A drilling mast leans 10 degrees each way on a 40 mm pin held between two of these cheeks, 130 mm apart inside. They stand on an upright plate 20 mm thick. Measured from its front face and top edge, the pin lies 35 mm in front and 40 mm above; the 25 mm pin of the leaning cylinder lies 85 mm behind and 50 mm above. The mast's flat face passes 50 mm in front of the lean pin and tilts with it. Behind the plate is a drum of 205 mm radius, its axis 210 mm below the top edge. At worst one cheek is pushed up at the lean pin with 120 kN and the other down, while the cylinder adds 43 kN each. Fifty are needed yearly.

Both pins sit above the plate, one on each side of it, so the cheek reaches over the plate's top edge. A 310 mm weld line down the front face anchors it, with a fully penetrated weld across the plate's 20 mm top edge, on which it rests. The part behind keeps its lower edge level with the plate's top, clear of the drum.

**Thickness.** The lean pin also takes the reaction to the cylinder's 43 kN, so 163 kN on 40 × 20 mm gives 204 N/mm² of bearing pressure. The eye's radius is 42 mm, and its net width of 44 mm sees 185 N/mm². The cylinder's hole sees 86. S355 plate of 20 mm bears all three.

**Top weld.** Level with the plate's top, the cheek is 71 mm wide in front of the plate. A net 120 kN passes there, and the cylinder's 43 kN, 120 mm from the lean pin, bends it with 5.2 kNm. With the front weld alone that makes about 395 N/mm², and this plate yields at 345. The weld across the top edge widens the section to 91 mm and brings the stress down to about 300, so it must not be left out.

**Front edge.** The mast's face is 50 mm from the pin at every lean, so the 42 mm eye leaves 8 mm. Below it the edge slopes back by 11 degrees, a little more than the mast leans, and keeps at least that gap.

The outline is laser-cut. Both holes are reamed through the welded pair, because a long pin won't pass through holes that the weld has shifted.

The part in build123d (millimetres):

```python
"""Knuckle cheek, drawn where it stands in the machine: the upright plate's front face is at x = -555 and its top edge at z = 2100. The front is toward -x, and y = 0 is the middle of the cheek's thickness."""

import math
from build123d import *

PIN = 25
PIVOT = 40
PLATE_T = 20
BOOM_END_X = -445
SLEW_T = 60
SLEW_X = BOOM_END_X - PLATE_T
KNUCKLE_X = SLEW_X - SLEW_T - 10
ROLL_PIVOT = (-590, 2140)
ROLL_ROD = (-470, 2150)


def closed(arcs, mode):
    """Adds to the open sketch the face inside a run of (start, middle, end) arcs and the lines between them."""
    edges = []
    for (a, middle, b), after in zip(arcs, arcs[1:] + arcs[:1]):
        if (a - b).length > 1e-6:
            edges.append(Edge.make_three_point_arc(a, middle, b))
        if (b - after[0]).length > 1e-6:
            edges.append(Edge.make_line(b, after[0]))
    face = Face(Wire(edges))
    add(face if face.normal_at().Z > 0 else -face, mode=mode)


def wrapped(*nodes):
    """The outline of a string laid anticlockwise round corners (x, y) and circles (x, y, radius)."""
    nodes = [(*n, 0)[:3] for n in nodes]
    ways = [math.atan2(b[1] - a[1], b[0] - a[0]) - math.acos((a[2] - b[2]) / math.dist(a[:2], b[:2])) for a, b in zip(nodes, nodes[1:] + nodes[:1])]
    turns = [(ways[k - 1], (ways[k] - ways[k - 1]) % math.tau) for k in range(len(nodes))]
    closed([tuple(Vector(x + r * math.cos(a + f * t), y + r * math.sin(a + f * t)) for f in (0, 0.5, 1)) for (x, y, r), (a, t) in zip(nodes, turns)], Mode.ADD)


def holes(d, *points):
    with Locations(*points):
        Circle(d / 2, mode=Mode.SUBTRACT)


KNUCKLE_TOP = 2100
KNUCKLE_FACE = KNUCKLE_X - PLATE_T

face = KNUCKLE_FACE
with BuildPart() as part:
    with BuildSketch(Plane.XZ):
        wrapped((*ROLL_PIVOT, 42), (face - 60, 2040), (face - 12, 1790), (face, 1790), (face, KNUCKLE_TOP), (ROLL_ROD[0] - 20, KNUCKLE_TOP), (*ROLL_ROD, 34))
        holes(PIVOT, ROLL_PIVOT)
        holes(PIN, ROLL_ROD)
    extrude(amount=PLATE_T / 2, both=True)

result = part.part
```
